Under the turning floor of a toy arm lies a 51103 thrust bearing, 30 mm outside and 9 mm high, and this part keeps its upper washer, about 3.2 mm thick, centred on the turning axis. It is held against the floor's underside by two M3 screws 20.5 mm either side of that axis, with plain nuts 5.5 mm across flats below it, and it must touch neither the balls nor the lower washer, which stands still. It carries no weight, only the washer's own grip, and 3,000 are needed a year.

The part has to centre one washer and stay clear of everything below it. A ring of 3 mm MDF does both: it is 0.2 mm thinner than the bearing's upper washer, or level with it where the board measures 3.2 mm, so the washer's rim always stands between it and the balls, and the lower washer begins at least 2.6 mm below it. It is laser-cut, like any flat shape with round holes.

The bore is 29.92 mm, so the 30 mm washer presses in and stays with the floor when the turret is lifted off. Two 3.3 mm holes take the screws.

The outside diameter follows from the screws. At 52 mm there are 3.9 mm of wood on both sides of each hole, and the nuts, 6.4 mm across their corners, lie wholly on the ring and clear of the bearing.

CAD program (build123d, mm):

```python
"""Bearing ring."""

from build123d import *

T = 3  # MDF; each batch's board measures 2.8 to 3.2, which changes only the ring's thickness
H = T / 2
FIT = 0.08  # the bore is this much tighter than the bearing's washer
SCREW_HOLE = 3.3  # M3
FLAT = Plane.XY.offset(-H)
SIDES = (1, -1)  # left, right
THRUST = (17, 30, 9)  # 51103
RING_SCREW = 20.5


def disc(d, x=0, y=0, mode=Mode.ADD):
    with Locations((x, y)):
        Circle(d / 2, mode=mode)


def hole(d, x=0, y=0):
    disc(d, x, y, Mode.SUBTRACT)


# Centres the thrust bearing under the floor
with BuildPart() as piece:
    with BuildSketch(FLAT):
        disc(52)
        hole(THRUST[1] - FIT)
        for s in SIDES:
            hole(SCREW_HOLE, s * RING_SCREW)
    extrude(amount=T)

result = piece.part
```
